Liquid and dirt must be kept out of the display window in a laboratory instrument's control panel, while the display behind stays readable. The window is an opening of 155 x 28 mm through a flat film 0.3 mm thick, and the display's face lies level with the film's back. From the window's centre, the nearest indicator lamps are 21 mm below and 2.5 mm across, and raised keys begin 86.5 mm to the right; neither may be covered. The panel is wiped with detergent or 70% ethanol and touched by fingers. We need 2,000 a year.

A clear sheet bonded over the window is enough, since nothing loads it but a finger or a cloth. I use clear PET 0.3 mm thick, which bends with the film it is glued to.

The pane measures 161 x 34 mm, so it overlaps the film by 3 mm all round; that rim carries the adhesive and makes the seal. It ends 2.7 mm short of the lamps and 6 mm short of the keys. Its corners have a 2 mm radius, because a sharp corner is where wiping would start to lift it.

The outline is flat with no holes, so a steel-rule die cuts it in one stroke.

CAD program (CadQuery, mm):

```python
"""Display pane.

The window's centre is at WINDOW_AT, not at the origin; x runs to the right and y up the panel.
The pane's back, which is glued to the film, is at z = 0.
"""

import cadquery as cq

FILM = 0.3
WINDOW_AT, WINDOW = (-41.5, 45), (155, 28)

pane = (
    cq.Workplane("XY")
    .center(*WINDOW_AT)
    .rect(*[s + 6 for s in WINDOW])
    .extrude(FILM)
    .edges("|Z")
    .fillet(2)
)

result = pane
```
